- Upper support for the pivots of two folding propeller blades; it takes half of each blade's 6.6 kN pull.
- Datum: shaft axis, at the tops of two posts that carry this part.
- The posts are 40 mm wide and span x 19 to 30.8 on each side. M5 screws pass through them at (±25, ±13).
- Pivot screws at x ±50: 10 mm shoulders stand 8 mm above the post tops, under 16 mm heads.
- Below each pivot, blade and washers end 0.35 mm short of the post tops. A disc spring, 20 mm across, must fit above them at a working height of 0.85 mm.
- Outdoors, wet with spray; turns at up to 2400 rpm.
- 800 a year.

The shoulders leave 8 mm, so I use 8 mm plate and let nearly the whole thickness carry the pivot. The outline is laser-cut, 134 × 38 mm with round ends. A laser edge is too rough for a shear pin, so the 10.05 mm pivot holes are drilled and reamed afterwards.

The spring needs 0.85 mm and has 0.35, so a 20.5 mm recess, 0.5 mm deep, makes up the rest and keeps the spring centred. It leaves 7.5 mm of bearing length: 3300 / (10 × 7.5) = 44 MPa, easy for 6061-T6.

Between the posts there is metal to spare. A 36 × 14 mm window takes out 10 g and still leaves 24 × 8 mm, or 34 MPa if the strap carried the whole 6.6 kN pull alone from end to end.

CAD program (CadQuery, mm):

```python
"""Hub strap."""

import cadquery as cq

CLEAR = {3: 3.4, 4: 4.5, 5: 5.5, 6: 6.6, 8: 9}  # ISO 273 medium
HUB_L = 134
HUB_W = 40
STRAP_T = 8
BLADE_PIVOT = 50
BLADE_BOLT = 10
DISC_SPRING_SEAT = 20.5
DISC_SPRING_SINK = 0.5
HUB_SCREWS = [(x, y) for x in (-25, 25) for y in (-13, 13)]

blade_pivots = [(-BLADE_PIVOT, 0), (BLADE_PIVOT, 0)]

strap = (
    cq.Workplane("XY")
    .slot2D(HUB_L, HUB_W - 2)
    .pushPoints([(0, 0)])
    .slot2D(36, 14)
    .pushPoints(blade_pivots)
    .circle((BLADE_BOLT + 0.05) / 2)
    .pushPoints(HUB_SCREWS)
    .circle(CLEAR[5] / 2)
    .extrude(STRAP_T)
)
seats = (
    cq.Workplane("XY")
    .pushPoints(blade_pivots)
    .circle(DISC_SPRING_SEAT / 2)
    .extrude(DISC_SPRING_SINK)
)

result = strap.cut(seats)
```
